- End wall of a steel battery tray that is lifted out whole, 360 kg in all.
- Datum: middle of the wall's foot, on the tray's floor. The tray is a bent trough, 370 mm wide inside, with 4 mm inner bend radii; the wall closes its end.
- Cells 290 mm high stand behind it. Two bars run over the cells with 2 mm of play and are screwed down on the wall's top edge, M6, at ±90 mm.
- A lifting eye, 12 mm thick, is welded upright on the outer face's centreline from 200 mm up. It pulls with 1.8 kN, 26 mm off the face.
- One of the two walls also carries a fuse, M5 at x = -160, 102 and 218 up, and a socket, M5 at x = 50 and 90, 125 up.

The top edge settles the thickness: an M6 thread has to go down into it with metal on both sides, which takes 12 mm plate. The threads are 17 deep. The eye's pull, 1.8 kN at 26 mm, is only 47 N m and asks for less.

The wall is 370 wide to fill the trough, into which it is welded, and 292 high, so bars on its top clear the 290 mm cells by 2. Its corners are rounded by 6 mm, which clears the trough's 4 mm bends at the foot and takes the sharp points off the top.

Four M5 threads go right through for fuse and socket. Only one end of the tray uses them, but they are in both walls, so there is a single part. It is laser cut from S235, and the top edge is drilled in a second holding.

CAD program (build123d, mm):

```python
"""Tray end, drawn lying on its inner face: y is up from the middle of its foot, and z points out of the tray."""

import math
from build123d import *

EDGE_TAP = (6, 17, 20)
CELL_W = 90
CELL_H = 290
TRAY_W = 378
TRAY_T = 4
TRAY_END_T = 12
CELL_PLAY = 2  # at the ends of the rows, and under the bars that keep the cells down
TRAY_END_H = CELL_H + CELL_PLAY
FUSE_AT = (-160, 160)
FUSE_HOLES = [(0, -58), (0, 58)]
CONNECTOR_AT = (70, 125)
CONNECTOR_SCREW = 20
PITCH = {3: 0.5, 4: 0.7, 5: 0.8, 6: 1, 8: 1.25, 10: 1.5, 12: 1.75, 16: 2, 20: 2.5, 24: 3}  # ISO 261 coarse
UP = (Align.CENTER, Align.CENTER, Align.MIN)


def tan(angle):
    return math.tan(math.radians(angle))


def pair(x, y=0):
    return [(-x, y), (x, y)]


def shifted(spots, by):
    return [(x + by[0], y + by[1]) for x, y in spots]


FUSE_SCREWS = shifted(FUSE_HOLES, FUSE_AT)
CONNECTOR_SCREWS = shifted(pair(CONNECTOR_SCREW), CONNECTOR_AT)


def blind_tap(d, thread, depth):
    """A tapped blind hole that goes down from z = 0 and ends in the drill's point."""
    core = (d - PITCH[d]) / 2
    with BuildPart() as hole:
        with BuildSketch(Plane.XZ):
            Polygon((0, 0), (0, -depth - core * tan(31)), (core, -depth), (core, -thread), (d / 2, -thread), (d / 2, 0), align=None)
        revolve(axis=Axis.Z)
    return hole.part


def outline(points):
    """A closed sketch through (x, y) corners; a third number rounds that corner."""
    with BuildSketch() as sketch:
        with BuildLine():
            Polyline(*[p[:2] for p in points], close=True)
        make_face()
        for x, y, radius in (p for p in points if len(p) == 3):
            fillet(sketch.vertices().sort_by_distance((x, y, 0))[0], radius)
    return sketch.sketch


def mirrored(half):
    """Corners of an outline that is symmetric about x = 0, from those of its +x half."""
    return half + [(-p[0], *p[1:]) for p in reversed(half)]


w, tap = TRAY_W / 2 - TRAY_T, blind_tap(*EDGE_TAP)
with BuildPart() as end:
    extrude(outline(mirrored([(w, 0, 6), (w, TRAY_END_H, 6)])), amount=TRAY_END_T, dir=(0, 0, 1))
    with Locations(FUSE_SCREWS + CONNECTOR_SCREWS):
        Cylinder(2.5, TRAY_END_T, align=UP, mode=Mode.SUBTRACT)
    with Locations([Location((x, TRAY_END_H, TRAY_END_T / 2), (-90, 0, 0)) for x in (-CELL_W, CELL_W)]):
        add(tap, mode=Mode.SUBTRACT)

result = end.part
```
